This part closes a snake-robot module over its servo and two cells. Take the joint axis, where it crosses the body's axis, as datum: x forward, y across, z along the joint toward the servo's output.

The lower half meets yours at z = 0. It has pegs 5.4 across and 1.5 high at x = −58.5, y ±24, round M3 × 16 screws with nuts 4.5 below the split. Its two ledges, 20.2 wide, rise to z = 9 under the servo's ears; the front one ends at x = 17.6. The ears are 2.5 thick; the servo's case is 20 wide and runs from x = −30.3 to 10.1. Behind it a circuit board, 1.6 thick, 23 wide and 50 high, stands across the body, centred on its axis, with its front face at x = −42.5; your half must hold its upper part by the edges. Two M3 × 25 screws pass the front ear at x = 14.65, y ±5, into nuts at z = −6.4.

The cells are 18.6 across, on y ±23, z = 0, from x = −54.2. A bar that retains them reaches z = 5 just ahead of the front ledge. The servo's lead, plug on, must re-enter the barrel from the front. At x = −63 a neighbour bolts on, with 5.4 pegs at y ±15, z = 24. Servo stall is 7.5 N m. Make 80 a year.

The servo's front ear stands well ahead of any barrel that leaves the joint free to bend, so the half needs a nose. Two rails, 3 mm thick, run forward beside the servo, and a 3 mm bridge joins them over the ear. The two long screws then clamp bridge, ear and ledge in one stack. The nose's front begins at z = 5.25, just clear of the cells' bar.

Behind it is a half-round shell of 35 mm radius with a 1.6 mm skin. Shelves, guides and bay walls stiffen it and hold the cells. The rear screws sit 6 mm above the split in 6.6 mm bores, so a 16 mm screw reaches 10 mm below it, right through the nut.

Two 12 mm ports in the front wall let the servo's lead in with its plug on, from either side. Three slots, 22 × 3 mm, vent the bay. It is printed in tough resin on its rear face, so that the deep channels drain.

The part in CadQuery (millimetres):

```python
"""Barrel arm half."""

import math
import cadquery as cq

PITCH = 110  # joint to joint
BODY_R = 35
PLAY = 0.25  # round a part that lies in a printed pocket, and round spigots that must go in together
SNUG = 0.15  # on a printed pilot or pocket that locates, each side
LEAD_IN = 0.4
EDGE = 0.7  # chamfer on the shells' rims
M3_CLEAR = 3.4
NUT_AF = 5.5
NUT_H = 2.4
NUT_PLAY = 0.3
NUT_DEPTH = 5.8  # from the face of a boss to its nut
SERVO_L, SERVO_W = 40.4, 20
SERVO_AXIS = 10.1  # from the near end of the case
EAR_T = 2.5
EAR_HOLE = 3.2
EAR_PITCH = (49.5, 10)
EAR_Z = 9
SERVO_X = SERVO_AXIS - SERVO_L / 2
EAR_HOLES = [(SERVO_X + i * EAR_PITCH[0] / 2, j * EAR_PITCH[1] / 2) for i in (1, -1) for j in (1, -1)]
CELL_D = 18.6
CELL_Y, CELL_REAR = 23, -54.2
FRONT, REAR = -12, -63
SKIN = 1.6  # the barrel's wall, which shelves, bay and posts rib
END_WALL = 2
SHELF_Z, SHELF_T, GUIDE_W = 9.6, 1, 2.4  # each cell slides between two guides and two shelves, which take the servo's torque to the skin
SHELF_HOLE, SHELF_HOLE_PITCH = 12, 19
BAY_IN = SERVO_W / 2 + PLAY
BAY_OUT = BAY_IN + 3  # over the rails, and over the ribs that hold the board
BAY_WALL = 1.6  # between these
BAY_REAR, BAY_TOP, BOARD_RIB = -47, 25, 7
BAY_WINDOW, BAY_WINDOW_AT = (23, 18, 3), (-28.5, 20.5)  # in each wall of the bay, for air round the servo
VENT_X, VENT_L, VENT_W, VENT_PITCH = -43, 22, 3, 8.5
NOTCH_Y, NOTCH_W, NOTCH_L = 4.5, 9, 10
PATCH_X, PATCH_L, PATCH_W, PATCH_ANGLE = -58.5, 6, 9, 15  # two sunk patches behind the vents
PINHOLE_X, PINHOLE_D = -59.5, 2.5  # between the patches
FLUTE_X, FLUTE_L, FLUTE_W, FLUTE_ANGLES = -45, 24, 1.5, (74, 84, -74, -84)  # over each cell
DIAGONALS = (45, -45)  # from the joint's axis
SLIT_X, SLIT_L, SLIT_W = -26, 15, 2.4
PANEL_L, PANEL_W, PANEL_DEPTH = 25, 13, 0.6
SQUARE_X, SQUARE = -45, 8
PORT_AT, PORT_D = (19.5, 17.5), 12  # in the arm half's front wall: the servo's lead passes with its plug on
POST_AT, POST_W, POST_R = (-58.5, 24), 9, 3  # the two screws that close the barrel
CELL_STOP = 1.2  # ties each post to the skin and the bay
POST_SEAT, POST_BORE, POST_RING = 6, 6.6, 8
YOKE_SCREW_AT, BOSS_D, BOSS_L, SCREW_DEPTH = (15, 24), 9, 9.5, 10.5  # each boss fills the corner between wall and post
SPIGOT_D, SPIGOT_L = 5.4, 1.5
NOSE_R = 22
BRIDGE_T = 3
LEDGE_FRONT = 17.6
KEEPER_H = 10
BOARD_T = 1.6
JOINT_BOARD, JOINT_BOARD_X = (50, 23), -42.5
YOKE_SCREWS = [(i * YOKE_SCREW_AT[0], j * YOKE_SCREW_AT[1]) for i in (1, -1) for j in (1, -1)]
POSTS = [(POST_AT[0], side * POST_AT[1]) for side in (1, -1)]
FRONT_EARS = EAR_HOLES[:2]
CASE_FRONT = SERVO_AXIS + PLAY
ARM_HALF_NUTS = [cq.Plane((REAR + NUT_DEPTH, y, z), (0, 0, -1), (1, 0, 0)) for y, z in YOKE_SCREWS if z > 0]


def across(x):
    """The plane across the body at x; its own axes are y and z."""
    return cq.Workplane("YZ", origin=(x, 0, 0))


def half_round(x, radius, length):
    """Half a cylinder along the body from x, above the split."""
    return across(x).moveTo(radius, 0).threePointArc((0, radius), (-radius, 0)).close().extrude(length)


def looking_back(x):
    """The same plane, facing the tail."""
    return cq.Workplane(cq.Plane((x, 0, 0), (0, 1, 0), (-1, 0, 0)))


def from_below(z):
    return cq.Workplane(cq.Plane((0, 0, z), (1, 0, 0), (0, 0, -1)))


def round_body(angle, radius):
    """A plane that faces outward at that radius, turned about the body from z toward -y; its own x runs along the body."""
    y, z = -math.sin(math.radians(angle)), math.cos(math.radians(angle))
    return cq.Workplane(cq.Plane((0, radius * y, radius * z), (1, 0, 0), (0, y, z)))


def spigot_seat(body, workplane, places, depth):
    """Cuts, at these places, the seat of a spigot and the screw's hole under it."""
    seat_d = SPIGOT_D + 2 * PLAY
    return (
        body.copyWorkplane(workplane)
        .pushPoints(places)
        .cskHole(seat_d, seat_d + 0.6, 90, SPIGOT_L + 0.3)
        .pushPoints(places)
        .hole(M3_CLEAR, depth)
    )


def nut_slot(plane, reach, height=NUT_H):
    """The room of an M3 nut that slides in along x."""
    return (
        cq.Workplane(plane)
        .polygon(6, (NUT_AF + 2 * SNUG) / math.cos(math.pi / 6))
        .extrude(height + NUT_PLAY)
        .moveTo(reach / 2, 0)
        .rect(reach, NUT_AF + 2 * SNUG)
        .extrude(height + NUT_PLAY)
    )


def barrel_half():
    """What the two halves of a barrel share, above the split."""
    length, channel_r = FRONT - REAR, CELL_D / 2 + PLAY
    half = half_round(REAR, BODY_R, length).edges("%CIRCLE").chamfer(EDGE)
    # The room inside, less the bosses for the yoke's screws
    bosses = (
        across(REAR)
        .rarray(*[2 * at - BOSS_D + BODY_R for at in YOKE_SCREW_AT], 2, 2)
        .rect(BODY_R, BODY_R)
        .extrude(BOSS_L)
        .edges("|X")
        .fillet(BOSS_D / 2)
    )
    half = half.cut(half_round(REAR, BODY_R - SKIN, BOSS_L).cut(bosses))
    half = half.cut(half_round(REAR + BOSS_L, BODY_R - SKIN, length - BOSS_L - SKIN))
    core = half_round(REAR, BODY_R - 1, length)
    # The posts behind the cells, and the web that each cell stops on
    posts = (
        cq.Workplane("XY", origin=((REAR + CELL_REAR) / 2, 0, 0))
        .rarray(1, 2 * POST_AT[1], 1, 2)
        .rect(CELL_REAR - REAR, POST_W)
        .extrude(BODY_R)
        .edges("|Z")
        .fillet(POST_R)
    )
    web_h, on_floor = SHELF_Z + SHELF_T, (False, True, False)
    web = (
        cq.Workplane("XY", origin=(CELL_REAR - CELL_STOP, 0, 0))
        .box(CELL_STOP, 2 * BODY_R, web_h, centered=on_floor)
        .union(
            cq.Workplane("XY", origin=(CELL_REAR - CELL_STOP, 0, 0))
            .box(BAY_REAR - CELL_REAR + CELL_STOP, 2 * (BAY_IN + BAY_WALL), web_h, centered=on_floor)
        )
        .cut(cq.Workplane("XY").rect(2 * PITCH, 2 * BAY_IN).extrude(web_h))
    )
    half = half.union(posts.union(web).intersect(core))
    # The cells' shelves and guides, and the walls of the servo's bay
    run = FRONT - CELL_REAR
    shelves = (
        across(CELL_REAR)
        .rect(2 * BODY_R, GUIDE_W)
        .extrude(run)
        .union(across(CELL_REAR).center(0, SHELF_Z + SHELF_T / 2).rect(2 * BODY_R, SHELF_T).extrude(run))
        .cut(across(CELL_REAR).rect(2 * (BAY_IN + BAY_WALL), 2 * BODY_R).extrude(run))
        .intersect(core)
    )
    half = half.union(shelves)
    half = half.cut(
        cq.Workplane("XY", origin=((CELL_REAR + FRONT - SKIN) / 2, 0, SHELF_Z))
        .rarray(SHELF_HOLE_PITCH, BAY_IN + BODY_R - SKIN, 2, 2)
        .circle(SHELF_HOLE / 2)
        .extrude(SHELF_T)
    )
    for outside, run in ((BAY_IN + BAY_WALL, FRONT - BAY_REAR), (BAY_OUT, BOARD_RIB)):
        walls = (
            across(BAY_REAR)
            .rarray(BAY_IN + outside, 1, 2, 1)
            .rect(outside - BAY_IN, 2 * BODY_R)
            .extrude(run)
            .intersect(core)
        )
        half = half.union(walls)
    channel = (
        cq.Workplane("XY")
        .polyline([
            (CELL_REAR, 0),
            (CELL_REAR, channel_r),
            (FRONT - LEAD_IN, channel_r),
            (FRONT, channel_r + LEAD_IN),
            (FRONT, 0),
        ])
        .close()
        .revolve(180, (0, 0, 0), (1, 0, 0))
    )
    for y in (CELL_Y, -CELL_Y):
        half = half.cut(channel.translate((0, y, 0)))
    window_l, window_h, window_r = BAY_WINDOW
    half = half.cut(
        cq.Workplane("XZ")
        .center(*BAY_WINDOW_AT)
        .rect(window_l, window_h)
        .extrude(BAY_OUT, both=True)
        .edges("|Y")
        .fillet(window_r)
    )
    half = half.cut(across(FRONT).rect(2 * BAY_IN, 2 * BAY_TOP).extrude(-SKIN))
    # Vents, and a notch in the front rim; only the lower half has a lead through its notch
    half = half.cut(
        cq.Workplane("XY", origin=(VENT_X, 0, BAY_TOP - 1))
        .rarray(1, VENT_PITCH, 1, 3)
        .slot2D(VENT_L, VENT_W)
        .extrude(BODY_R)
    )
    half = half.cut(
        cq.Workplane("XY", origin=(FRONT, NOTCH_Y, BAY_TOP - 1))
        .rect(2 * NOTCH_L, NOTCH_W)
        .extrude(BODY_R)
        .edges("|Z")
        .fillet(1)
    )
    # On each diagonal a sunk panel with a slit, and a sunk square behind it; two sunk patches behind the vents, and flutes over the cells
    sunk = half_round(REAR, BODY_R + 1, length).cut(half_round(REAR, BODY_R - PANEL_DEPTH, length))
    for angle in DIAGONALS:
        half = half.cut(
            round_body(angle, BODY_R - SKIN - 1).center(SLIT_X, 0).slot2D(SLIT_L, SLIT_W).extrude(2 * SKIN)
        )
        for x, size, width, turn in ((FRONT - END_WALL - PANEL_L, PANEL_L, PANEL_W, angle), (SQUARE_X - SQUARE / 2, SQUARE, SQUARE, angle),
                                     (PATCH_X - PATCH_L / 2, PATCH_L, PATCH_W, math.copysign(PATCH_ANGLE, angle))):
            panel = (
                cq.Workplane("XY", origin=(x, 0, 0))
                .box(size, width, 2 * BODY_R, centered=on_floor)
                .rotate((0, 0, 0), (1, 0, 0), turn)
                .intersect(sunk)
            )
            half = half.cut(panel)
    for angle in FLUTE_ANGLES:
        half = half.cut(
            round_body(angle, BODY_R - PANEL_DEPTH).center(FLUTE_X, 0).slot2D(FLUTE_L, FLUTE_W).extrude(SKIN)
        )
    # The joint board stands in a groove across the bay
    half = half.cut(
        cq.Workplane("XY", origin=(JOINT_BOARD_X - BOARD_T / 2, 0, 0))
        .box(BOARD_T + 2 * SNUG, JOINT_BOARD[1] + 2 * SNUG, JOINT_BOARD[0] + 2 * SNUG)
    )
    half = spigot_seat(half, looking_back(REAR), [(y, -z) for y, z in YOKE_SCREWS if z > 0], SCREW_DEPTH)
    for plane in ARM_HALF_NUTS:
        half = half.cut(nut_slot(plane, BOSS_D / 2 + 0.5))
    # The holes of the barrel's own screws, each in a sunk ring
    half = half.cut(cq.Workplane("XY").pushPoints(POSTS).circle(M3_CLEAR / 2).extrude(BODY_R))
    rings = (
        cq.Workplane("XY")
        .pushPoints(POSTS)
        .circle(POST_RING / 2)
        .extrude(BODY_R)
        .cut(half_round(REAR, BODY_R - PANEL_DEPTH, length))
    )
    return half.cut(rings)


def rails(height):
    """The bay's walls run on beside the servo; they rise from the split."""
    return (
        cq.Workplane("XY", origin=(FRONT, 0, 0))
        .rarray(1, BAY_IN + BAY_OUT, 1, 2)
        .box(LEDGE_FRONT - FRONT, BAY_OUT - BAY_IN, height, centered=(False, True, False))
    )


ear_top = EAR_Z + EAR_T
half = barrel_half().union(rails(ear_top + BRIDGE_T))
half = half.cut(
    across(FRONT).pushPoints([PORT_AT, (-PORT_AT[0], PORT_AT[1])]).circle(PORT_D / 2).extrude(-SKIN)
)
# The nose bridges the front ear and its ledge, and leaves room for the cell keeper below
nose = (
    cq.Workplane("XY", origin=(0, 0, KEEPER_H / 2 + PLAY))
    .moveTo(LEDGE_FRONT, BAY_OUT)
    .lineTo(CASE_FRONT, BAY_OUT)
    .lineTo(CASE_FRONT, -BAY_OUT)
    .lineTo(LEDGE_FRONT, -BAY_OUT)
    .threePointArc((NOSE_R, 0), (LEDGE_FRONT, BAY_OUT))
    .close()
    .extrude(ear_top + BRIDGE_T - KEEPER_H / 2 - PLAY)
)
half = half.union(nose)
half = half.cut(cq.Workplane("XY").box(LEDGE_FRONT + SNUG, 2 * BAY_IN, ear_top, centered=(False, True, False)))
half = half.cut(cq.Workplane("XY").pushPoints(FRONT_EARS).circle(EAR_HOLE / 2).extrude(BODY_R))
half = half.cut(
    cq.Workplane("XY", origin=(0, 0, POST_SEAT)).pushPoints(POSTS).circle(POST_BORE / 2).extrude(BODY_R)
)
half = spigot_seat(half, from_below(0), [(x, -y) for x, y in POSTS], POST_SEAT)
pinhole = cq.Workplane("XY", origin=(PINHOLE_X, 0, BAY_TOP - 1)).circle(PINHOLE_D / 2).extrude(BODY_R)
half = half.cut(pinhole, clean=False)

result = half
```
